Please design the cover that closes the back box of a worn walking aid; 1,000 a year. It sits on a flat 3 mm plate, on an area 162 mm high, 140 mm wide below and 198 mm across the upper wings. Datum: the plate's middle line, lower edge and rear face.

- Plate holes for M3 screws from the body side, reaching 5 mm past the plate: (±58, 32) and (±42, 151).
- Battery, 72.8 wide and 43 deep, slides up from below to y = 74, over two foam pads on the plate, 1.5 thick and to be squeezed to 1. It must not rattle, and two fingers must grip its sides at y = 4 to 13.
- Two clamps, x = ±67 to ±97, y = 97.5 to 148.5, 33 high. Their tops are worked by hand and stay open, as do their outer sides, where two arms slide in. A lever on each top reaches down to y = 81, its underside 31.5 off the plate.
- A 22 mm square tube joins them, axis at y = 117.5, 16.8 off the plate, turned 40°.
- Board and cables above the battery: up to 47 off the plate.
- A foam strip 1.5 thick on the plate's edge, and round the other three sides of each clamp, wants squeezing by a third.
- A foam collar sits on the tube against each clamp, x = ±63 to ±67, and wants squeezing by 0.8 mm.

Stay within 66 mm of the plate. Expect rain, and wearers leaning back on chairs.

The cover is a deep shell with many inner faces and is made a thousand times a year, so I mould it in PC-ABS with a 1.8 mm wall. It stands 59 mm off the plate.

Four 7 mm bosses for threaded inserts reach the plate, while the rim stops 1 mm short. The screws therefore pull on solid bosses, and the foam is always squeezed from 1.5 to 1 mm.

Inside, two walls guide the battery's sides and two ribs bear on its back at 44 mm. The same walls step outward near the mouth and leave a finger well about 16 mm wide on each side. The bottom is open only there, so water drains.

Each clamp stands in its own bay, with 0.9 mm round its foot and 0.55 mm at its top. A 1.6 mm wall, which presses on the foam strip, keeps rain from the electronics. An arch spans the tube between the bays and squeezes the two foam collars, which close the wall's openings round the tube. Outer walls have at least 1° of draft and inner ones 0.5 to 1°, with 3.5° at the wings and the battery's mouth, where steel shuts on steel. Long inside corners are rounded by 0.75 mm.

CAD program (FreeCAD, mm):

```python
"""Lumbar cover: x across, y up, z off the plate's rear face. The plate's lower edge lies at y = 394, so y here is 394 more than in the brief."""

import math
import FreeCAD as App
import Part
from FreeCAD import Vector

HIP_Z = 346  # height of the hip axis
POD_LEAN = 40
ARM_REACH = 216  # hip axis to the square tube's axis
ARM_ROOT_X = 97  # the arm's shoulder meets its clamp


def sin(degrees):
    return math.sin(math.radians(degrees))


def cos(degrees):
    return math.cos(math.radians(degrees))


def tan(degrees):
    return math.tan(math.radians(degrees))


ARM_Z = HIP_Z + ARM_REACH * cos(POD_LEAN)
HANDS = (1, -1)  # right, left
DRAFT, SHUT_OFF = 1, 3.5  # mouldings: their walls, and the edges of windows, where steel shuts on steel
INSIDE_R = 0.75
RIB_ROOT_R = 0.5
BOND = 0.05
BOX_BOTTOM, BOX_TOP, BOX_WALL, BOX_BLEND = 397, 556, 1.8, 12
BOX_PLAN = [(70, -2), (69, 27, 40), (42, 62)]  # seen from above
BOX_FACE = [(403, 59), (505, 53, 80), (554.5, 25, 3)]  # seen from the side
BOX_SIDE = [(BOX_BOTTOM, -2), (398.5, 54), *BOX_FACE, (BOX_TOP, -2)]
BOX_REAR = [(70.5, BOX_BOTTOM - 0.5, 15), (70.5, BOX_TOP + 5)]  # seen from behind
BOX_SCOOP = [(76, 450), (110, 450), (110, 570), (66, 570), (54, 498, 12)]  # room for the clamps
WING_HIGH = 15
WINGS = [(68, 452), (99, 484, 30), (99, BOX_TOP, 34)]
MOUND, MOUND_HIGH, MOUND_SLANT, MOUND_BLEND = [(48, 503), (77.5, 464.5, 16), (97, 485.5, 20), (97, 520), (48, 520)], 30, 35, 4  # each wing rises to its clamp, under the lever's handle
RECESS_DEEP, RECESS_SLANT = 2.2, 42
LOWER_RECESS = [(50, 390), (15, 477, 14)]  # outlines of their rims
UPPER_RECESS = [(11, 509, 9), (35, 568)]
CHASSIS_BOTTOM = 394
CLAMP_X = 82
CLAMP_HIGH = 33
CLAMP_HALF = ARM_ROOT_X - CLAMP_X
TUNNEL = [(20, -3), (17, CLAMP_HIGH + 1.5, 12)]  # the cover arches over the cross tube
CREASES = [(69, 460, WING_HIGH), (64, 477, WING_HIGH), (62, 542, WING_HIGH), (70, ARM_Z + TUNNEL[0][0], WING_HIGH), (59, ARM_Z + TUNNEL[0][0], WING_HIGH + 4),
           (57, 491.5, WING_HIGH + 0.5), (20, 535, 33.5), (30, 434, 55)]  # points beside the roots of wing, arch and mound and the floors of both recesses, which are rounded
CLAMP_SHAPE = [(CLAMP_HALF, -20, 12), (CLAMP_HALF, 31, 12)]
COVER_SCREWS = [(way * x, y) for x, y in ((58, 426), (42, 545)) for way in (1, -1)]
RIM_Z = 1
CLAMP_PLAY = 0.9
BAY_WALL = 1.6
BATTERY = (-36.4, CHASSIS_BOTTOM, 36.4, 468)
BATTERY_DEEP = 44  # its back, off the plate: 43 of battery on pads squeezed to 1
BATTERY_PLAY = 0.3
GRIP_X = 53
GRIP_Y = 412
GRIP_Z = 38
BATTERY_LEAD = 1.5
ROOF_RIB, ROOF_RIB_END = (21, 22.6), 450  # from x to x: two of them bear on the battery's back, and end on the lower recess's floor


def clean(shape):
    """The shape with faces and edges joined where they share a surface or curve, cones included."""
    try:
        tool = Part.ShapeUpgrade.UnifySameDomain(shape, True, True, True)
        tool.allowInternalEdges(False)
        tool.build()
        return tool.shape()
    except AttributeError:  # not in every build of FreeCAD
        return shape.removeSplitter()


def pair(solid):
    """A solid and its mirror image on the other side."""
    return [solid, solid.mirror(Vector(0, 0, 0), Vector(1, 0, 0))]


def top_face(solid):
    return max(solid.Faces, key=lambda f: f.CenterOfMass.z)


def nearest(solid, x, y, z):
    """The edge nearest to a point."""
    point = Part.Vertex(x, y, z)
    return min((e for e in solid.Edges if not e.Degenerated), key=lambda e: e.distToShape(point)[0])


def both_sides(half):
    """A closed list of corners (x, y[, radius]), symmetric about the y axis, from those at x >= 0."""
    return [*half, *((-p[0], *p[1:]) for p in reversed(half) if p[0])]


def inset(corners, by):
    """Corners (x, y[, radius]) of an anticlockwise outline, moved inward; radii follow."""
    out = []
    for before, here, after in zip([corners[-1], *corners], corners, [*corners[1:], corners[0]]):
        p = Vector(*here[:2])
        a, b = (p - Vector(*before[:2])).normalize(), (Vector(*after[:2]) - p).normalize()
        p = p + Vector(-a.y - b.y, a.x + b.x, 0) * (by / (1 + a.dot(b)))
        out.append((p.x, p.y, *(max(r - math.copysign(1, a.cross(b).z) * by, 0.6) for r in here[2:])))
    return out


def outline(corners):
    """A closed wire from corners (x, y[, radius])."""
    runs = []
    for before, here, after in zip([corners[-1], *corners], corners, [*corners[1:], corners[0]]):
        p = Vector(*here[:2])
        a, b = (Vector(*before[:2]) - p).normalize(), (Vector(*after[:2]) - p).normalize()
        radius, half = here[2] if len(here) > 2 else 0, math.degrees(a.getAngle(b)) / 2
        runs.append((p + a * (radius / tan(half)), p + (a + b).normalize() * (radius / sin(half) - radius), p + b * (radius / tan(half))) if radius else (p,))
    edges = []
    for run, following in zip(runs, [*runs[1:], runs[0]]):
        if len(run) > 1:
            edges.append(Part.Arc(*run).toShape())
        if (run[-1] - following[0]).Length > 1e-6:
            edges.append(Part.LineSegment(run[-1], following[0]).toShape())
    return Part.Wire(edges)


def moved(corners, x=0, y=0):
    return [(p[0] + x, p[1] + y, *p[2:]) for p in corners]


def drafted(corners, z0, z1, angle=DRAFT):
    """A prism on an anticlockwise outline at z0 that leans inward on its way to z1."""
    ends = [outline(inset(corners, abs(z - z0) * tan(angle))).translated(Vector(0, 0, z)) for z in (z0, z1)]
    return Part.makeLoft(ends, True, True)


def rectangle(x0, y0, x1, y1, radius=0):
    return [(x, y, radius) if radius else (x, y) for x, y in ((x0, y0), (x1, y0), (x1, y1), (x0, y1))]


def post(at, diameter, z0, z1, angle=0):
    """A round post or hole from z0 to z1, growing by the draft angle."""
    base, way, high = Vector(*at, z0), Vector(0, 0, z1 - z0), abs(z1 - z0)
    if angle:
        return Part.makeCone(diameter / 2, diameter / 2 + high * tan(angle), high, base, way)
    return Part.makeCylinder(diameter / 2, high, base, way)


def post_root(solid, at, diameter, angle):
    """The edges where a post from z = 0 meets the roof."""
    root = []
    for edge in solid.Edges:
        if edge.Degenerated or isinstance(edge.Curve, Part.Line):
            continue
        p = edge.valueAt((edge.FirstParameter + edge.LastParameter) / 2)
        off_axis = math.hypot(p.x - at[0], p.y - at[1])
        if WING_HIGH < p.z < 60 and abs(off_axis - diameter / 2 - p.z * tan(angle)) < 0.01:
            root.append(edge)
    return root


def along_x(corners, x0, x1):
    """A prism from x0 to x1 on corners (y, z[, radius])."""
    face = Part.Face(outline(corners))
    face.Placement = App.Placement(Vector(x0, 0, 0), App.Rotation(Vector(1, 1, 1), 120))
    return face.extrude(Vector(x1 - x0, 0, 0))


def along_y(corners, y0, y1):
    """A prism from y0 to y1 on corners (x, z[, radius])."""
    face = Part.Face(outline(corners))
    face.Placement = App.Placement(Vector(0, y0, 0), App.Rotation(Vector(1, 0, 0), 90))
    return face.extrude(Vector(0, y1 - y0, 0))


def tunnel(wall):
    """Its ends lie in the clamps' bays."""
    arch = along_x(inset(moved(both_sides(TUNNEL), ARM_Z), wall), -ARM_ROOT_X, ARM_ROOT_X)
    return clean(arch.common(drafted(rectangle(-CLAMP_X, BOX_BOTTOM, CLAMP_X, BOX_TOP), CLAMP_HIGH + 2, TUNNEL[0][1] - 1, -SHUT_OFF)))


def wings(wall):
    """Both wings, each with its mound; with a wall, the room inside them."""
    plan, flat_top = inset(both_sides(WINGS), wall), WING_HIGH - wall
    mound = clean(drafted(inset(MOUND, wall * (1 / cos(MOUND_SLANT) - 2 * tan(MOUND_SLANT))), flat_top - wall, MOUND_HIGH - wall, MOUND_SLANT))
    mound = clean(mound.makeFillet(MOUND_BLEND - wall, top_face(mound).Edges))
    mound = clean(mound.common(drafted(plan, -2, MOUND_HIGH, SHUT_OFF)))
    body = clean(drafted(plan, -2, flat_top, SHUT_OFF))
    if wall:
        body = clean(body.makeFillet(INSIDE_R, top_face(body).Edges))
    return clean(body.fuse(pair(mound)))


def lumbar_body(wall=0):
    """The lumbar cover as a solid; with a wall, the room inside it."""
    def side_view(corners):
        return along_x(inset(corners[::-1], wall), -110, 110)

    ends = [(y * 1.2 - BOX_FACE[1][0] * 0.2, z * 1.2 - BOX_FACE[1][1] * 0.2) for y, z, *_ in BOX_FACE[::2]]  # the face, run on past both ends

    body = along_y(inset(both_sides(BOX_PLAN), wall), BOX_TOP + 5, BOX_BOTTOM - 5)
    body = clean(body.common(side_view([(ends[0][0], -5), ends[0], BOX_FACE[1], ends[1], (ends[1][0], -5)])))
    body = clean(body.makeFillet(BOX_BLEND - wall, [e for e in top_face(body).Edges if abs(e.CenterOfMass.x) > 1]))
    body = clean(body.common(side_view(BOX_SIDE)))
    body = clean(body.common(drafted(inset(both_sides(BOX_REAR), wall), -3, 62)))
    scoop = drafted(inset(BOX_SCOOP, -wall - 3), 62, WING_HIGH - 5, 4)
    body = clean(body.cut(pair(scoop)))
    for recess, (y0, z0, *_), (y1, z1, *_) in ((LOWER_RECESS, *BOX_FACE[:2]), (UPPER_RECESS, *BOX_FACE[1:])):
        slope = math.degrees(math.atan2(z1 - z0, y1 - y0))
        rim = [(x, (y - y0) / cos(slope), *r) for x, y, *r in both_sides(recess)]
        dip = drafted(inset(rim, -tan(RECESS_SLANT) - wall / cos(RECESS_SLANT)), 1, -RECESS_DEEP - wall, RECESS_SLANT)
        dip.Placement = App.Placement(Vector(0, y0, z0), App.Rotation(Vector(1, 0, 0), slope))
        body = clean(body.cut(dip))
    body = clean(body.fuse([wings(wall), tunnel(wall)]))
    body = clean(body.cut(Part.makeBox(300, 300, 20, Vector(-150, 330, -20 - wall / 4))))
    if not wall:
        body = clean(body.makeFillet(INSIDE_R, [nearest(body, hand * x, y, z) for x, y, z in CREASES for hand in HANDS]))
    return body


CLAMP_BAY, GUIDE_RIB = (CLAMP_X - CLAMP_HALF - CLAMP_PLAY, ARM_Z + CLAMP_SHAPE[0][1] - CLAMP_PLAY, 115, ARM_Z + CLAMP_SHAPE[1][1] + CLAMP_PLAY), 2.2


def clamp_bay(radius):
    return drafted(rectangle(*CLAMP_BAY, radius), -0.5, CLAMP_HIGH + 4, 0.6 * DRAFT)


def lumbar_hollow():
    right, roof = BATTERY[2] + BATTERY_PLAY, BATTERY_DEEP + BOND
    rail, rib, end = right - 0.55, GUIDE_RIB, BATTERY[3] - 6
    bay_wall = drafted(inset(rectangle(*CLAMP_BAY, 2), -BAY_WALL), -1, CLAMP_HIGH + 3, -0.6 * DRAFT)
    bay_wall = clean(bay_wall.cut(clamp_bay(2)))
    bay_wall = clean(bay_wall.cut(tunnel(BOX_WALL)))
    guide = [(GRIP_X, BOX_BOTTOM - 2), (GRIP_X + rib, BOX_BOTTOM - 2), (GRIP_X + rib, GRIP_Y + rib, 2), (rail + rib + 2, GRIP_Y + rib, 2), (rail + rib, GRIP_Y + rib + 2, 2), (rail + rib, end), (rail, end),
             (rail, GRIP_Y + 3, 2), (rail + 3, GRIP_Y, 2), (GRIP_X, GRIP_Y, 1)]
    lean, top = tan(SHUT_OFF), roof + BATTERY_PLAY
    mouth = both_sides([(GRIP_X + 0.5, -0.5), (GRIP_X + 0.5 - GRIP_Z * lean, GRIP_Z, 6), (right + (top - GRIP_Z) * lean, GRIP_Z, 2), (right, top)])
    under_roof, along, low_end, high_end = BOX_FACE[1][1], end - 20, BOX_BOTTOM + 2, BOX_TOP - 12
    corners = [  # a point beside each inside corner, and its radius
        (0, LOWER_RECESS[1][1] + 1, under_roof, INSIDE_R),  # round the lower recess
        *((x, along, under_roof, INSIDE_R) for x in (*ROOF_RIB, rail + rib)), (rail, along, under_roof, RIB_ROOT_R),  # along the roof
        *((x, low_end, GRIP_Z / 2, INSIDE_R) for x in (GRIP_X, GRIP_X + rib)), *((x, low_end, roof + 4, INSIDE_R) for x in ROOF_RIB),  # up the bottom wall
        (rail + 6, BOX_BOTTOM + 10, under_roof + 3, INSIDE_R), (BOX_SCOOP[-1][0] + 4, high_end - 5, CLAMP_HIGH - 2, INSIDE_R),  # in the finger's well, and the wall beside the clamp
        *((x, BOX_FACE[0][0] - 1, BOX_FACE[0][1] - 4, INSIDE_R) for x in (10, 33)),  # the lower recess's end
        (0, BOX_FACE[2][0] - 2, BOX_FACE[2][1] - 4, INSIDE_R), (22, 536, 33.5, INSIDE_R)]  # round the upper one
    hollow = lumbar_body(BOX_WALL)
    hollow = clean(hollow.cut(pair(bay_wall)))
    hollow = clean(hollow.fuse(Part.makeBox(2 * WINGS[-1][0] + 4, BOX_TOP - BOX_BOTTOM + 4, RIM_Z + 1, Vector(-WINGS[-1][0] - 2, BOX_BOTTOM - 2, -1))))  # room for the gasket
    hollow = clean(hollow.cut(pair(drafted(guide, 60, 0.4, DRAFT * 0.55))))  # walls in a finger's well, and runs on as the battery's guide
    hollow = clean(hollow.cut(pair(drafted(rectangle(ROOF_RIB[0], BOX_BOTTOM - 2, ROOF_RIB[1], ROOF_RIB_END), 60, roof))))
    for x, y, z, radius in corners:
        hollow = clean(hollow.makeFillet(radius, [nearest(hollow, hand * x, y, z) for hand in HANDS]))
    screw_room = lumbar_body(BOX_WALL + 0.2)
    for at in COVER_SCREWS:
        hollow = clean(hollow.cut(post(at, 7, 0, 60, DRAFT / 2)))
        hollow = clean(hollow.makeFillet(RIB_ROOT_R, post_root(hollow, at, 7, DRAFT / 2)))
        hollow = clean(hollow.fuse([post(at, 4, -0.5, 5.5), post(at, 3, 42, 0, DRAFT / 2).common(screw_room)]))
    hollow = clean(hollow.fuse(pair(clamp_bay(CLAMP_SHAPE[0][2] + CLAMP_PLAY))))
    hollow = clean(hollow.fuse(along_y(mouth, BOX_BOTTOM + 5, BOX_BOTTOM - 5)))  # the battery's mouth, and its lead-in
    lead_in = [(BOX_BOTTOM, roof - 1), (BOX_BOTTOM + 9, roof - 1), (BOX_BOTTOM, roof + 2 * BATTERY_LEAD)]
    return clean(hollow.fuse(along_x(lead_in, 1 - right, right - 1)))


solid = lumbar_body()
hollow = lumbar_hollow()

result = clean(solid.cut(hollow))
Part.show(result)
```
